In the nozzle of a fire monitor a disc hangs in the water just ahead of the throat. It is held from behind, through the throat, by the part to be designed here.

- Rear end: stands on the flat face of a four-armed carrier and is held by an M10 bolt that reaches 16 mm past that face.
- Front end: 145 mm from the carrier's face. Up to three loose rings, 10.5 mm bore and 16 mm outside, lie on it, then the disc. One M10 screw holds them and reaches 14 mm in. Rings not needed under the disc go under the screw's head, so that it always clamps 21 mm, washer included. A socket in the disc's back, 16.2 mm across, slips over the rings and the last 7 to 16 mm of the part, and centres the disc.
- The throat is 62 mm across and must stay as open as possible.
- Pull: water at 1.4 MPa on the throat's area, 4.2 kN.
- Always in fresh or dirty water, at up to 30 m/s.
- 120 a year; the disc is taken off often to change the rings.

The pull is straight along the axis, so a round rod with an M10 thread at each end is strong enough. Bright 304 bar needs no turning on its 16 mm outside and does not rust in the water way; it is faced at both ends, tapped at the rear, and turned down, threaded and given two flats at the front.

The diameter is 16 mm, the same as the rings that lie on its end. They are supported over almost their whole face. In the throat the rod takes up 201 of 3,019 mm², about 7 %.

The rear end is tapped M10, 20 mm deep, more than the 16 mm that its bolt reaches. At the thread the remaining ring is 201 − 79 = 122 mm², which the pull loads with 34 MPa. The rear bolt and the front stud, both M10, are the weaker link, at 4,200 N / 58 mm² = 72 MPa; 304 yields at 190 MPa or more.

The length is 145 mm to the stud's shoulder, which is faced square so that the disc sits true to the throat; with the stud it is 183 mm. Small 0.5 mm chamfers finish the edges.

The front end is an M10 stud, 38 mm long, with two flats 7 mm across on its last 8 mm. With a tapped hole there, the rod couldn't be held while the disc's screw is turned: it is round, and the disc covers it. Undoing that screw could unscrew the rod from the bolt behind the carrier instead, where nobody sees it, and a rod that comes off there flies out with the disc. A spanner on the flats holds the rod while a nut is turned: 21 mm clamped, 8.4 mm of nut and 8 mm of flats make 37.4 mm. The nozzle's designer is asked for this M10 nut, 8.4 mm high, in the screw's place; the rings not needed under the disc go under the nut.

The part in CadQuery (millimetres):

```python
"""Stem. z runs along its axis toward the disc; the carrier's face, on which the rear end stands, lies at z = 76, and the shoulder that takes the rings at z = 221, where the stud begins."""

import cadquery as cq

HEAD_FACE = 62
SPIDER_T = 14
STEM_D = 16
STEM_END = 221
STEM_TAP = 20
STUD_D, STUD_L = 10, 38  # M10, through the rings, the disc, the washer and the nut
FLATS, FLATS_L = 7, 8  # across, and along the stud's end: a spanner holds the rod here while the nut is turned
THREAD = {10: (1.5, 8.5)}  # pitch, tap drill
EDGE = 0.5


def tapped(d, depth):
    """A blind tapped hole down from the origin, drilled three pitches deeper than its thread."""
    pitch, drill = THREAD[d]
    deep = depth + 3 * pitch
    return (
        cq.Workplane("XZ")
        .polyline([(0, 0), (d / 2, 0), (d / 2, -depth), (drill / 2, -depth), (drill / 2, -deep), (0, -deep - 0.3 * drill)])
        .close()
        .revolve(360, (0, 0), (0, 1))
    )


start = HEAD_FACE + SPIDER_T

stud = (
    cq.Workplane("XY", origin=(0, 0, STEM_END))
    .circle(STUD_D / 2)
    .extrude(STUD_L)
    .faces(">Z")
    .edges()
    .chamfer(EDGE)
)

stem = (
    cq.Workplane("XY", origin=(0, 0, start))
    .circle(STEM_D / 2)
    .extrude(STEM_END - start)
    .edges("<Z or >Z")
    .chamfer(EDGE)
    .union(stud)
)

flats = (
    cq.Workplane("XY", origin=(0, 0, STEM_END + STUD_L - FLATS_L))
    .pushPoints([(way * (FLATS + STUD_D) / 2, 0) for way in (-1, 1)])
    .rect(STUD_D, STUD_D)
    .extrude(2 * FLATS_L)
)
stem = stem.cut(flats)

tap = tapped(10, STEM_TAP).rotate((0, 0, 0), (1, 0, 0), 180).translate((0, 0, start))
stem = stem.cut(tap)

result = stem
```
